In a drop-out fuse cutout the current must leave the swinging fuse holder without passing through its pivot. Design the sliding contact for this, for 100 A.

- Datum: the pivot axis, in the middle of the width.
- The holder's foot offers two contact faces, 10.5 to 27.7 mm to either side of the middle. Closed, they stand 11.5 mm behind the axis, at 10 mm above it.
- Press on each with about 58 N, forward. This also starts the holder's drop.
- Stay pressed while the foot turns 46 degrees. The faces then recede by about 3 mm, and the touching point sinks to about 3 mm above the axis.
- A ferrule 31.5 mm across is lifted out through the middle.
- Fixed shoulders to the left and right stand 54 mm apart.
- An M10 carriage bolt 64 mm behind the axis clamps the contact under a copper strap 30 mm wide, whose underside is 31.5 mm above the axis.
- Outdoors; 30,000 a year.

Two fingers on a common root do this in one stamping. I use 1.5 mm phosphor bronze, because it has to conduct and spring at once, and silver it for the sliding contact.

The width is settled from both sides. The fingers stand 33 mm apart, so the 31.5 mm ferrule passes between them, and measure 53 mm over the outside, so they fit between the shoulders. That leaves 10 mm for each finger. Together they have 30 mm², or 3.3 A/mm² at 100 A.

Each finger runs forward from the root and bends down with a 6 mm inside radius. The flat run springs as well as the upright one, which keeps the force from fading quickly as the faces recede. The fingers are formed 8 degrees further forward, and the closed holder pushes them back nearly 3 mm. The stress is then 58 N x 20.8 mm / 3.75 mm³ = 320 MPa.

The tips end 2 mm below the pivot axis, 5 mm beyond the lowest touching point. The root narrows to 30 mm, like the strap.

The model, in CadQuery:

```python
"""Contact fork."""

import cadquery as cq

MID_Z = 238
PAD_T = 10
INSERT_Z = 172
LOWER_REACH = 72
SQUARE_HOLE = 11
BAR_T = 5
STRIP_T = 1.5
STRAP_W = 30
PIVOT_X, PIVOT_Z = 136, 24
WEB_T = 4
LOBE_AT = (-11.6, 10.5)
FORK_W = 53
FINGER_W = 10
FORK_SHOULDER = -53
FORK_CROTCH = -44
FORK_R = 2
FINGER_R = 6
FINGER_TIP = -2
HINGE_TOP = MID_Z - INSERT_Z - PAD_T / 2 - PIVOT_Z
BOLT_X = LOWER_REACH - PIVOT_X
STRAP_Z = HINGE_TOP - WEB_T - STRIP_T / 2
FORK_Z = STRAP_Z - STRIP_T
FINGER_X = LOBE_AT[0] + 0.05 - STRIP_T / 2  # bears on the holder's contact faces, whose corners at LOBE_AT are rounded

t = STRIP_T
r = FINGER_R

# A bent strip with inside radius r
strip = (
    cq.Workplane("XZ")
    .moveTo(BOLT_X - 11, FORK_Z + t / 2)
    .hLineTo(FINGER_X - t / 2 - r)
    .tangentArcPoint((r + t, -(r + t)))
    .vLineTo(FINGER_TIP)
    .hLine(-t)
    .vLineTo(FORK_Z - t / 2 - r)
    .tangentArcPoint((-r, r))
    .hLineTo(BOLT_X - 11)
    .close()
    .extrude(FORK_W / 2, both=True)
)

# A square hole at the carriage bolt
bolt_hole = cq.Workplane("XY", origin=(BOLT_X, 0, FORK_Z)).box(SQUARE_HOLE, SQUARE_HOLE, 2 * BAR_T)

crotch = (
    cq.Workplane("XY")
    .center(FORK_CROTCH + FORK_W / 2, 0)
    .rect(FORK_W, FORK_W - 2 * FINGER_W)
    .extrude(HINGE_TOP, both=True)
    .edges("|Z")
    .fillet(FORK_R)
)
shoulders = (
    cq.Workplane("XY")
    .pushPoints([(FORK_SHOULDER - FORK_W / 2, y) for y in (-STRAP_W, STRAP_W)])
    .rect(FORK_W, STRAP_W)
    .extrude(HINGE_TOP, both=True)
    .edges("|Z")
    .fillet(FORK_R)
)

result = strip.cut(bolt_hole).cut(crotch).cut(shoulders)
```
